Design the sliding bolt that keeps a drone's folding arm raised. It latches by itself and is withdrawn by finger.

- It slides in the arm's 28 mm thick head. From the latching face the bore is 8 mm for 17 mm, 7.8 mm to a depth of 25 mm, then 4.1 mm right through.
- It enters an 8 mm hole in a 6.4 mm cheek, 1.1 mm from that face. With the arm on its stop, the hole lies 0.3 mm off line, and the bolt must draw the arm up tight.
- A 30 degree ramp pushes it back as the arm rises.
- A coil spring, 7.3 mm outside and 5.9 mm inside, pushes it out with 5 to 11 N. It needs 16.5 mm of length when the bolt is out and 10 mm when drawn.
- A split ring of 1.4 mm wire pulls it.
- Landing puts 380 N across the nose, which must not work out.
- Wet, greased, 600 a year.

A round bolt with several diameters is a turned part. Stainless 303 cuts freely and, passivated, stands the wet.

The body is 7.96 mm, a 0.04 mm running fit in the reamed bore. The nose tapers at 10 degrees over 3 mm. It wedges against the offset hole 1.6 mm short of full travel, which takes up the play. A taper alone could be forced back by a shock, so a parallel tip, 6.9 mm across and 2.4 mm long with its chamfer, stands ahead of it. Even its 37 mm² would carry 380 N at 10 MPa. A small chamfer blunts the tip's edge, which rides up the 30 degree ramp.

Behind the 15 mm nose, a 5.5 mm guide runs inside the spring. Its end meets the bottom of the bore after 6.5 mm, when the tip is flush. The 4 mm stem passes through the head. A groove takes a retaining clip that stops the outward travel, and a 2 mm cross hole takes the ring. The whole bolt is 44 mm long.

The model, in FreeCAD:

```python
"""Lock plunger."""

from math import radians, tan
import FreeCAD as App
import Part
from FreeCAD import Vector

E_CLIP = {3.2: (7, 0.6), 6: (12, 0.7)}
LEAD_IN = 0.5
HEAD_HALF = 14
RAMP_ANGLE = 30
LOCK_D = 8
LOCK_PLAY = 0.04
LOCK_TRAVEL = 6.5
LOCK_TAPER = 10
LOCK_TIP, LOCK_TAPER_L, LOCK_CHAMFER = 2.4, 3, 0.6  # the parallel tip can't be cammed out
LOCK_NOSE, LOCK_GUIDE_D, LOCK_STEM_D, LOCK_GROOVE, LOCK_EYE, LOCK_END = 15, 5.5, 4, 3.2, 21, 23.5
LOCK_DEPTH = 25
LOCK_EYE_D = 2


def spun(corners):
    """Revolves (radius, height) corners about the Z axis."""
    points = [Vector(x, 0, z) for x, z in corners]
    face = Part.Face(Part.makePolygon(points + points[:1]))
    return face.revolve(Vector(0, 0, 0), Vector(0, 0, 1), 360)


def plunger_profile():
    """From the nose, whose taper draws the raised arm onto its stop; z is 0 in the middle of the arm's head. The guide's end stops the pull."""
    r, guide, stem, neck = (LOCK_D - LOCK_PLAY) / 2, LOCK_GUIDE_D / 2, LOCK_STEM_D / 2, LOCK_GROOVE / 2
    tip, step, width = -HEAD_HALF - LOCK_TRAVEL, LOCK_DEPTH - HEAD_HALF - LOCK_TRAVEL, E_CLIP[LOCK_GROOVE][1] + 0.1
    pilot = r - LOCK_TAPER_L * tan(radians(LOCK_TAPER))
    return [(pilot - LOCK_CHAMFER * tan(radians(RAMP_ANGLE)), tip), (pilot, tip + LOCK_CHAMFER), (pilot, tip + LOCK_TIP), (r, tip + LOCK_TIP + LOCK_TAPER_L),
            (r, tip + LOCK_NOSE), (guide, tip + LOCK_NOSE), (guide, step), (stem, step), (stem, HEAD_HALF - 0.1), (neck, HEAD_HALF - 0.1),
            (neck, HEAD_HALF - 0.1 + width), (stem, HEAD_HALF - 0.1 + width), (stem, LOCK_END - LEAD_IN), (stem - LEAD_IN, LOCK_END)]


corners = plunger_profile()
plunger = spun([(0, corners[0][1]), *corners, (0, corners[-1][1])])
eye = Part.makeCylinder(LOCK_EYE_D / 2, 2 * LOCK_D, Vector(-LOCK_D, 0, LOCK_EYE), Vector(1, 0, 0))

result = plunger.cut(eye)
Part.show(result)
```
